We need the floor and both end walls of a tracked robot's hull, 20 a year, tight against hose water. Measure from the point midway between the two axles, which are 620 mm apart. The side walls' inner faces are 392 mm apart, and a lid frame of 820 × 400 mm rests on the end walls with its underside 120.4 mm up. Gearboxes inside reach 65 mm below the axles. Outside, the tracks run round each axle at 128 mm radius, and the hull's lower corners must stay well inside that circle so that steps meet the track first. The ground is 128 mm down, and the belly should clear it by 50.

A drive motor's foot, 20 mm wide, pulls along the floor with up to 1,520 N; the side wall takes the tipping moment. The front wall holds a charging socket with a 22 mm thread, 110 mm to the right and 80 mm up.

Floor and end walls can be one strip, so that no seam crosses the belly and the only joints are along the edges. I laser-cut it from 3 mm 5052, which folds and welds well, and bend it four times by 45° at 4 mm inside radius. It is 392 mm wide, to fit between the side walls.

The inner face lies 69 mm below the axles, 4 mm under the gearboxes. The underside at 72 leaves 56 mm to the ground.

Square lower corners would stand 100 mm out and 72 down from an axle. That is 123 mm away, only 5 mm inside the track's circle. A 28 mm slope at each end brings the farthest corner to 109 mm.

If only the strip under one motor foot carried the pull, 1,520 N over 20 × 3 mm would be 25 MPa, well below what welded 5052 bears. The socket gets a 22.4 mm hole.

CAD program (FreeCAD, mm):

```python
"""Hull floor."""

import math

import FreeCAD as App
import Part
from FreeCAD import Vector

HULL_L, HULL_W = 820, 400
WASHER_T = 1.6
FLOOR_T, SIDE_T, BEND_R = 3, 4, 4
BELLY_Z, BELLY_CHAMFER = -72, 28
INNER_W = HULL_W - 2 * SIDE_T
LID_Z = 133
LID_FLANGE_T = 3
RIM_T = 8
RIM_Z = LID_Z - LID_FLANGE_T - WASHER_T - RIM_T
END_Y, MID_FLOOR_Z = (HULL_L - FLOOR_T) / 2, BELLY_Z + FLOOR_T / 2
FLOOR_LINE = [(-END_Y, RIM_Z), (-END_Y, MID_FLOOR_Z + BELLY_CHAMFER), (BELLY_CHAMFER - END_Y, MID_FLOOR_Z),
              (END_Y - BELLY_CHAMFER, MID_FLOOR_Z), (END_Y, MID_FLOOR_Z + BELLY_CHAMFER), (END_Y, RIM_Z)]
SOCKET_X, SOCKET_Z = 110, 80  # charging socket in the front wall


def folded(line, thickness, radius):
    """Section of a folded sheet about its middle line."""
    points = [Vector(0, y, z) for y, z in line]
    directions = [(b - a).normalize() for a, b in zip(points, points[1:])]
    normals = [Vector(1, 0, 0).cross(d) for d in directions]
    middle_r = radius + thickness / 2
    sides, starts, ends = [], [], []
    for offset in (thickness / 2, -thickness / 2):
        side = []
        start = points[0] + normals[0] * offset
        starts.append(start)
        for i, corner in enumerate(points[1:-1]):
            d1, d2 = directions[i], directions[i + 1]
            n1, n2 = normals[i], normals[i + 1]
            half = d1.getAngle(d2) / 2
            setback = middle_r * math.tan(half)
            a = corner - d1 * setback + n1 * offset
            b = corner + d2 * setback + n2 * offset
            middle = (corner + (d2 - d1).normalize() * (middle_r / math.cos(half) - middle_r)
                      + (n1 + n2).normalize() * offset)
            side += [Part.LineSegment(start, a).toShape(), Part.Arc(a, middle, b).toShape()]
            start = b
        end = points[-1] + normals[-1] * offset
        side.append(Part.LineSegment(start, end).toShape())
        ends.append(end)
        sides.append(side)
    edges = [*sides[0], Part.LineSegment(*ends).toShape(), *reversed(sides[1]), Part.LineSegment(*starts).toShape()]
    return Part.Face(Part.Wire(edges))


section = folded(FLOOR_LINE, FLOOR_T, BEND_R).translated(Vector(-INNER_W / 2, 0, 0))
floor = section.extrude(Vector(INNER_W, 0, 0))
floor = floor.cut(Part.makeCylinder(22.4 / 2, 2 * FLOOR_T, Vector(SOCKET_X, END_Y - FLOOR_T, SOCKET_Z), Vector(0, 1, 0)))

result = floor
Part.show(result)
```
